- One of two cross-bars that carry a disinfectant tank above a drip tray in a mobile robot.
- The tank's floor is flat over a width of 224 mm, centred on the bar.
- Each bar rests on two posts with 20 mm tops, 145 mm to each side of the centre. An M5 screw runs down through each post.
- The same screws hold the feet of a strap over the tank. These feet are 25 mm wide and lie on the bar from 131 to 155 mm out.
- A drain tap hangs under the tank behind the bars, so the space below must stay open.
- The tank's floor may lie up to 10 mm above the post tops.
- Load: 150 N at rest, 300 N in a jolt, spread over the flat floor.
- Splashes of disinfectant.
- 240 a year.

This is a beam on two supports 290 mm apart, so I check its bending first. In a jolt each post takes 150 N, and the moment at mid-span is 150 × 145 − 150 × 56 = 13,350 N·mm. A flat bar of 25 × 6 mm has a section modulus of 150 mm³, which gives 89 MPa. That is about a third of what 6061-T6 stands before it yields.

At 6 mm the bar also stays well within the 10 mm of height. It may sag by about 1.9 mm at rest, less where the tank's own stiffness helps.

The width matches the strap's feet, and the length of 310 mm ends level with them. Two 5.5 mm holes take the strap's screws, so bar and strap share them. It is cut flat by laser and anodised against splashes.

CAD program (FreeCAD, mm):

```python
"""Tank bearer. It carries the tank above the tray, with room for the drain tap underneath."""

import FreeCAD as App
import Part
from FreeCAD import Vector

CLEAR = {3: 3.4, 4: 4.5, 5: 5.5, 6: 6.6}
TANK = (256, 380, 252)
STRAP_W = 25
STRAP_FOOT = 24
STRAP_SCREW_X = 145
GROOVE = 4
PAD_SQUEEZED = 7
BEARER_T = 6
SIDES = (-1, 1)

STRAP_HALF = TANK[0] / 2 - GROOVE + PAD_SQUEEZED

half_length = STRAP_HALF + STRAP_FOOT
bearer = Part.makeBox(2 * half_length, STRAP_W, BEARER_T, Vector(-half_length, -STRAP_W / 2, 0))
holes = [Part.makeCylinder(CLEAR[5] / 2, BEARER_T, Vector(s * STRAP_SCREW_X, 0, 0)) for s in SIDES]

result = bearer.cut(holes)
Part.show(result)
```
